Please design the middle layer of a small servo's housing, 10,000 a year. Datum: centre of its lower face, x lengthwise, z up.

- Cover and cap match it at 40 × 20 mm, corners R1; height 20.2.
- Motor: 17 diameter, 18 long, upright at x = 8.05. It sheds 3 W steadily, 36 W for 2 s. A 16.95 ring on the gear deck is centred on the same axis from above.
- The deck, 38.2 × 18.2, rests on the upper rim. Below it hang a boss 6.2 across at x = -0.2, 1.5 deep, and three ribs 1.6 wide, 2.4 deep: one along y = 0 to x = -18.5, and two across, 16.7 long, at x = -12.6 and -8.2.
- Sensor at x = -10.4: body 11 × 9, screw bosses 16.8 across.
- Four 2 mm screws pass right through at (±17.5, ±7.5).
- Two M1.6 screws at (-4.2, ±8.2) reach 2.7 below the top.
- Cap lips rise 1 mm: two along the sides, 25 long and 17.9 across their outsides; one at x = +18.7, 8.8 wide. A reversed cap must not seat.
- A circuit board stands 0.2 above the lower face: 15.8 wide over x = ±14.3, with an 8.6 wide tongue to x = -17.4.

The motor's heat decides the material: 6063-T6 conducts it to the outside, where a plastic wall would hold it in. Nearly everything inside runs the full height, so an extrusion gives the section and only the ends and the motor's bore are machined.

Two saddles hold the motor from the sides. They are extruded at 16.6 mm and bored to 17.05, so the bore is true for both the can and the deck's ring. A 6.6 throat between them passes the deck's boss with 0.2 a side. Walls are 1.2 mm, and 1.5 beside the sensor, which leaves 17.0 for its 16.8 bosses. Channels 2.4 wide pass the long screws.

The two screw bosses are tapped M1.6, 3.6 deep, for 2.7 of screw. A rebate below, 29.2 × 18 and 1.2 deep, takes the side lips with 0.05 a side and clears the board. A bead of R0.9 on the end wall at x = -18.8 meets the end lip of a reversed cap. It is part of the section, so it costs no extra cut.

The model, in CadQuery:

```python
"""Middle case."""

import math
import cadquery as cq

CASE_L, CASE_W, CASE_R, WALL = 40, 20, 1, 1.2
ROOM_L, ROOM_W = CASE_L - 2 * WALL, CASE_W - 2 * WALL
MIDDLE_H = 20.2
SLIP = 0.05
CORNER_X, CORNER_Y = 17.5, 7.5  # case screws
TOP_SCREW_X, TOP_SCREW_Y = -4.2, 8.2
OUTPUT_X = -10.4
CENTRE_X = OUTPUT_X + 10.2
OUTER_X = CENTRE_X + 8.25
MOTOR_X = OUTER_X  # the motor stands in line with the outer of two gear axes
SCREW_BOSS_R = 1.8
NECK_W = 17  # beside the output, case and cover close in to this, and grip the deck by 0.6 a side
MOTOR_D = 17
MOTOR_SEAT_D = MOTOR_D + SLIP
SADDLE_BORE, SADDLE_L, THROAT_W, CHANNEL_D, CORNER_CUT, END_VOID = 16.6, 12.8, 6.6, 2.4, 4, 3.5
REBATE_L, REBATE_W, REBATE_R, REBATE_DEPTH = 29.2, 18, 2, 1.2
TOP_THREAD = 1.6
TOP_TAP_L = 3.6
TOP_DRILL = 1.25
TOP_DRILL_L = 4.8
SEAT_LEAD_IN = 0.3
KEY_Y, KEY_R = 3, 0.9  # a bead in the output's end wall, on which the end lip of a reversed cap lands
CORNERS = [(a * CORNER_X, b * CORNER_Y) for a in (-1, 1) for b in (-1, 1)]
TOP_SCREWS = [(TOP_SCREW_X, side * TOP_SCREW_Y) for side in (-1, 1)]


def neck_walls():
    """What the side walls are thicker beside the output."""
    return (
        cq.Workplane()
        .moveTo(TOP_SCREW_X - CASE_L / 4, 0)
        .rect(CASE_L / 2, CASE_W)
        .extrude(MIDDLE_H)
        .cut(cq.Workplane().rect(2 * CASE_L, NECK_W).extrude(MIDDLE_H))
    )


def middle_profile():
    """The extrusion: two saddles for the motor, four corner channels, two screw bosses and the cap's key."""
    end, flat = ROOM_L / 2, ROOM_W / 2 - CORNER_CUT
    void = (
        cq.Workplane()
        .rect(ROOM_L, ROOM_W)
        .extrude(MIDDLE_H)
        .edges("|Z")
        .chamfer(CORNER_CUT)
        .cut(neck_walls())
        .cut(cq.Workplane().moveTo(MOTOR_X, 0).circle(MOTOR_D / 2 + WALL).extrude(MIDDLE_H))
        .cut(cq.Workplane().moveTo(MOTOR_X, 0).rect(SADDLE_L, CASE_W).extrude(MIDDLE_H))
        .cut(cq.Workplane().moveTo(MOTOR_X + CASE_L / 4, 0).rect(CASE_L / 2, CASE_W).extrude(MIDDLE_H))
        .union(cq.Workplane().moveTo(MOTOR_X, 0).circle(SADDLE_BORE / 2).extrude(MIDDLE_H))
        .union(cq.Workplane().moveTo(MOTOR_X - MOTOR_D / 2, 0).rect(MOTOR_D, THROAT_W).extrude(MIDDLE_H))
    )
    end_void = (
        cq.Workplane()
        .polyline([(end, -flat), (end, flat), (end - END_VOID, flat + END_VOID), (MOTOR_X, 0), (end - END_VOID, -flat - END_VOID)])
        .close()
        .extrude(MIDDLE_H)
    )
    bosses = (
        cq.Workplane()
        .pushPoints([(x, y + math.copysign(1, y)) for x, y in TOP_SCREWS])
        .slot2D(2 + 2 * SCREW_BOSS_R, 2 * SCREW_BOSS_R, 90)
        .extrude(MIDDLE_H)
    )
    void = void.union(end_void).cut(bosses)
    for x, y in CORNERS:
        void = void.union(
            cq.Workplane()
            .moveTo(x - math.copysign(0.4, x), y - math.copysign(0.4, y))
            .slot2D(2 * math.hypot(0.4, 0.4) + CHANNEL_D, CHANNEL_D, math.copysign(45, x * y))
            .extrude(MIDDLE_H)
        )
    void = void.cut(cq.Workplane().moveTo(-end, KEY_Y).circle(KEY_R).extrude(MIDDLE_H))
    part = void.val()
    void = void.edges("|Z").filter(lambda e: is_corner(part, e)).fillet(0.4)
    return cq.Workplane().rect(CASE_L, CASE_W).extrude(MIDDLE_H).edges("|Z").fillet(CASE_R).cut(void)


def is_corner(part, edge):
    """True where two faces meet at an angle."""
    normals = [f.normalAt(edge.Center()) for f in part.Faces() if any(edge.isSame(e) for e in f.Edges())]
    return len(normals) == 2 and normals[0].cross(normals[1]).Length > 0.1


case = middle_profile()

# motor seat, bored through the saddles
case = case.cut(cq.Workplane().moveTo(MOTOR_X, 0).circle(MOTOR_SEAT_D / 2).extrude(MIDDLE_H))
case = case.cut(
    cq.Workplane(
        obj=cq.Solid.makeCone(
            MOTOR_SEAT_D / 2,
            MOTOR_SEAT_D / 2 + SEAT_LEAD_IN,
            SEAT_LEAD_IN,
            cq.Vector(MOTOR_X, 0, MIDDLE_H - SEAT_LEAD_IN),
        )
    )
)

# rebate for the cap's lips and the board
case = case.cut(cq.Workplane().rect(REBATE_L, REBATE_W).extrude(REBATE_DEPTH).edges("|Z").fillet(REBATE_R))

# M1.6 threads for the top screws
for diameter, depth in ((TOP_THREAD, TOP_TAP_L), (TOP_DRILL, TOP_DRILL_L)):
    case = case.cut(
        cq.Workplane(origin=(0, 0, MIDDLE_H)).pushPoints(TOP_SCREWS).circle(diameter / 2).extrude(-depth)
    )

result = case
```
